- End fitting of a robot's carbon rod; holds the cup of a ball joint. 5,000 a year.
- Datum: ball centre, with the rod along z.
- Cup liner: 24 mm across, from 12 mm behind the centre to 1.5 mm in front, back edge rounded by 10; pressed in, square to the rod.
- The ball's 9 mm neck leaves through the open side. The rod leans 39° each way toward it.
- Rod tube: 16 mm outside, starts 90 mm from the centre.
- Cross pin: 6 mm, pressed, 74 mm from the centre, square to rod and cup. A 90° cone on the pin, 7.4 mm across at 9.8 mm out on one side and with a 0.2 mm land beyond, stops it in a countersink. Spring rollers begin 10.1 mm out on each side; 174 N in all.
- Load along the rod: 1.9 kN. Mass matters: it moves at 30 m/s².
- Hosed down.

Light, and sound in wet conditions: 6061 turned from bar and anodised. The head is a ball of 15 mm radius that blends into a 20 mm shank, which just fits between the rollers.

The front of the head is cut flat 1.5 mm past the ball's centre, level with the liner. The flat runs 17 mm down the rod and curves out to the full shank by 27 mm, so the neck has room when the rod leans.

The tube is bonded in a bore of 16.1 mm, 42 mm deep. The joint's area is π × 16 × 42 = 2,110 mm², so 1.9 kN puts under 1 MPa on the adhesive. The fitting ends at 132 mm, with a wall of almost 2 mm round the tube.

The pin's hole crosses solid metal, 13 mm short of the tube, and is countersunk at both sides.

The part in CadQuery (millimetres):

```python
"""Socket end."""

from math import acos, cos, degrees, radians, sin
import cadquery as cq

LEAD = 0.5
HEAD_R, HEAD_BLEND, HEAD_FACE, HEAD_FLAT = 15, 12, 1.5, 17
LINER_D = 24
LINER_ROUND = 10
SHANK_D = 20
SHANK_L = 132
TUBE_D = 16
BOND_L = 42
BOND_GAP = 0.1
SPRING_AT = 74
PIN_D = 6
PIN_COLLAR = 7.8  # a cone that stops the pin in a countersink


def polar(r, angle):
    return r * cos(radians(angle)), r * sin(radians(angle))


def pin_hole(z):
    """The seat of a pivot pin along x, countersunk from both sides; z is the height of its middle."""
    r, half, cone = PIN_D / 2, SHANK_D / 2, (PIN_COLLAR - PIN_D) / 2
    side = [(half - cone, r), (half + 1, r + cone + 1), (half + 1, 0)]
    return (
        cq.Workplane("XZ", origin=(0, 0, z))
        .polyline([(-x, y) for x, y in side[::-1]] + side)
        .close()
        .revolve(360, (0, 0, 0), (1, 0, 0))
    )


def ball_on_neck(ball_r, neck_r, blend, length):
    """A ball at the origin that blends into a neck toward -z, which ends at -length."""
    lean = degrees(acos((neck_r + blend) / (ball_r + blend)))
    x, z = polar(ball_r + blend, -lean)  # centre of the blend
    dx, dz = polar(blend, 180 - lean / 2)
    return (
        cq.Workplane("YZ")
        .moveTo(0, ball_r)
        .threePointArc((ball_r, 0), polar(ball_r, -lean))
        .threePointArc((x + dx, z + dz), (neck_r, z))
        .lineTo(neck_r, -length)
        .lineTo(0, -length)
        .close()
        .revolve(360, (0, 0, 0), (0, 1, 0))
    )


def liner_form(d):
    """The seat of a socket liner."""
    return (
        cq.Workplane("XZ", origin=(0, HEAD_FACE, 0))
        .circle(d / 2)
        .extrude(HEAD_FACE + LINER_D / 2)
        .faces("<Y")
        .edges()
        .fillet(LINER_ROUND)
    )


length = SHANK_L
pins = [SPRING_AT]

bore = (
    cq.Workplane("XY", origin=(0, 0, -length))
    .circle((TUBE_D + BOND_GAP) / 2)
    .extrude(BOND_L)
)
head_cut = (
    cq.Workplane("XY")
    .box(2 * (HEAD_R + 1), 40, 80, centered=(True, False, False))
    .edges("|X")
    .fillet(LINER_ROUND)
    .translate((0, HEAD_FACE, -HEAD_FLAT - LINER_ROUND))
)

end = (
    ball_on_neck(HEAD_R, SHANK_D / 2, HEAD_BLEND, length)
    .cut(bore)
    .faces("<Z")
    .edges()
    .chamfer(LEAD)
    .cut(head_cut)
    .cut(liner_form(LINER_D))
)
for z in pins:
    end = end.cut(pin_hole(-z))

result = end
```
